This part takes the drive from a drilling machine's spindle into an attachment that is lifted over it. Distances are from the end of the machine's quill.

- Spindle: Jacobs taper 6, 17.17 to 15.85 mm over 25.4 mm, beginning anywhere from 10 to 20 mm out.
- Attachment's input shaft: splined socket, 12 teeth of module 0.7, 20°, profile shift +0.3, 8 mm minor diameter, flanks out to 9.9 mm and rounded roots to 10.3 mm. The mouth is at 53 mm, the teeth run to 68 mm, and a free recess goes on to 75 mm.
- 2.2 N m, up to 2,400 rpm.
- No thrust may reach the input shaft, wherever the taper begins.
- The spline must find its socket unseen.
- Room: 42 mm bore to 34 mm, then 36 mm bore to 52 mm.
- 120 heads a year, one in each.

The taper's start varies by 10 mm, so the spline has to slide 5 mm either way from the middle. The bore's 0.5 mm lead-in reaches back over the taper's start, so with the taper at its farthest, the body's end comes to 51.5 mm, 1.5 mm short of the shaft. The teeth then run on into the recess, and 5.5 of their 9 mm still engage.

A 7 mm neck, 11 mm long, gives that travel and lets a gear shaper's cutter run out. A hob over 22 mm across would strike the body before it had cut the teeth's inner ends to full depth, so the teeth are shaped. The neck is the thinnest section: 16 × 2,200/(π × 7³) = 33 MPa.

The body is 28 mm across and 32 mm long, with over 5 mm of wall round the taper. Behind the taper a 17.45 mm relief lets the grinding wheel run out.

Sliding teeth and a friction taper both need hard faces, so it is 16MnCr5: turned, shaped, case-hardened, and ground in the taper. Countersinks between the teeth point their ends, so that they turn into phase with the socket.

The part in build123d (millimetres):

```python
"""Driver. z = 0 is the body's open end, 9.5 to 19.5 mm from the quill's end, and Z points away from the quill."""

from math import acos, cos, degrees, pi, radians, sin, tan
from build123d import *

EDGE = 0.5  # edge breaks and lead-ins
MOUTH = 0.3  # lead-in of small holes and shaft ends
SPLINE_TEETH = 12
SPLINE_SHIFT = 0.3
SPLINE_D = 9.8
SPLINE_L = 9
SPLINE_NECK_D = 7
DRIVER_NECK = 11
NECK_CORNER = 1
POINTING_R, POINTING_D = 4.5, 3.6  # a countersink in each gap points the teeth's ends, so that they turn each other into phase
JT6_LARGE, JT6_SMALL, JT6_L = 17.17, 15.85, 25.4  # Jacobs taper 6
DRIVER_D, DRIVER_H, DRIVER_BORE_H = 28, 32, 29
DRIVER_TOP = DRIVER_H + DRIVER_NECK + SPLINE_L
MODULE = 0.7
BACKLASH = 0.05  # off each tooth's thickness


def polar(radius, angle):
    return radius * cos(radians(angle)), radius * sin(radians(angle))


def circle_of(radius, count, first=0):
    return [polar(radius, first + 360 / count * k) for k in range(count)]


def turned(points):
    """The half section of a round piece, from (diameter, z) corners."""
    with BuildSketch(Plane.XZ) as section:
        Polygon(*[(d / 2, z) for d, z in points], align=None)
    return section.sketch


def stepped(*corners):
    """A through hole or seat from its (diameter, z) corners."""
    with BuildPart(mode=Mode.PRIVATE) as hole:
        revolve(turned([(0, corners[0][1]), *corners, (0, corners[-1][1])]), Axis.Z)
    return hole.part


def lead_in(d, z, way, size=MOUTH):
    """The two corners of a hole's chamfered mouth at z, running in along way."""
    return [(d + 2 * size, z), (d, z + way * size)]


def gear_outline(teeth, shift=0, thinner=BACKLASH, tip_d=None, crown_d=None):
    """Involute teeth of 20 degrees with round roots, the first tooth on +X. Stub teeth end at tip_d, and may be rounded over to crown_d."""
    pitch = MODULE * teeth / 2
    base, middle = pitch * cos(radians(20)), pitch + shift * MODULE
    tip, root = tip_d / 2 if tip_d else middle + MODULE, middle - 1.25 * MODULE
    thickness = MODULE * (pi / 2 + 2 * shift * tan(radians(20))) - thinner
    involute = lambda r: tan(acos(base / r)) - acos(base / r)
    half = lambda r: degrees(thickness / (2 * pitch) + involute(pitch) - involute(r))
    step = 360 / teeth
    with BuildSketch() as outline:
        with BuildLine():
            for k in range(teeth):
                at = k * step
                for side in (-1, 1):
                    ThreePointArc(*[polar(r, at + side * half(r)) for r in (base, middle, tip)])
                ThreePointArc(polar(tip, at - half(tip)), polar(crown_d / 2 if crown_d else tip, at), polar(tip, at + half(tip)))
                ThreePointArc(polar(base, at + half(base)), polar(root, at + step / 2), polar(base, at + step - half(base)))
        make_face()
    return outline.sketch


SPLINE_GAPS = circle_of(POINTING_R, SPLINE_TEETH, 180 / SPLINE_TEETH)


def pointing():
    with BuildPart(mode=Mode.PRIVATE) as cone:
        revolve(turned([(0, 0), (POINTING_D, 0), (0, -POINTING_D / 2)]), Axis.Z)
    return cone.part


def spline():
    """Teeth down from their pointed ends at z = 0."""
    with BuildPart(mode=Mode.PRIVATE) as teeth:
        extrude(gear_outline(SPLINE_TEETH, SPLINE_SHIFT, tip_d=SPLINE_D), SPLINE_L, dir=(0, 0, -1))
        with Locations(*SPLINE_GAPS):
            add(pointing(), mode=Mode.SUBTRACT)
    return teeth.part


def groove(d, floor, z0, z1):
    return [(d, z0), (floor, z0), (floor, z1), (d, z1)]


def start(d, z, size=EDGE):
    """An outside edge, broken, where a diameter begins."""
    return [(d - 2 * size, z), (d, z + size)]


def finish(d, z, size=EDGE):
    """An outside edge, broken, where a diameter ends."""
    return [(d, z - size), (d - 2 * size, z)]


def neck(z, length):
    """A spline's neck, from the face at z to the teeth."""
    return [(SPLINE_NECK_D + 2 * NECK_CORNER, z), (SPLINE_NECK_D, z + NECK_CORNER), (SPLINE_NECK_D, z + length)]


def round_piece(outside, inside):
    """The half section between an outside and an inside line."""
    return turned([*outside, *inside[::-1]])


DRIVER_OUTSIDE = [*start(DRIVER_D, 0, 1), *finish(DRIVER_D, DRIVER_H, 1)]
DRIVER_INSIDE = [*lead_in(JT6_LARGE, 0, 1, EDGE), (JT6_SMALL, EDGE + JT6_L), (JT6_SMALL, DRIVER_BORE_H)]
DRIVER_RELIEF, RELIEF_CORNER = (JT6_SMALL + 1.6, EDGE + JT6_L, DRIVER_BORE_H), 0.8


def solid_piece(outside):
    return round_piece(outside, [(0, outside[0][1]), (0, outside[-1][1])])


def inside_groove(floor, z0, z1):
    return turned(groove(floor - 6, floor, z0, z1))


with BuildPart() as driver:
    revolve(solid_piece(DRIVER_OUTSIDE + neck(DRIVER_H, DRIVER_NECK)), Axis.Z)
    add(stepped(*DRIVER_INSIDE), mode=Mode.SUBTRACT)
    revolve(inside_groove(*DRIVER_RELIEF), Axis.Z, mode=Mode.SUBTRACT)
    chamfer(driver.edges().filter_by(GeomType.CIRCLE).filter_by(lambda e: abs(2 * e.radius - DRIVER_RELIEF[0]) < 0.01).sort_by(Axis.Z)[-1], RELIEF_CORNER)
    with Locations((0, 0, DRIVER_TOP)):
        add(spline())

result = driver.part
```
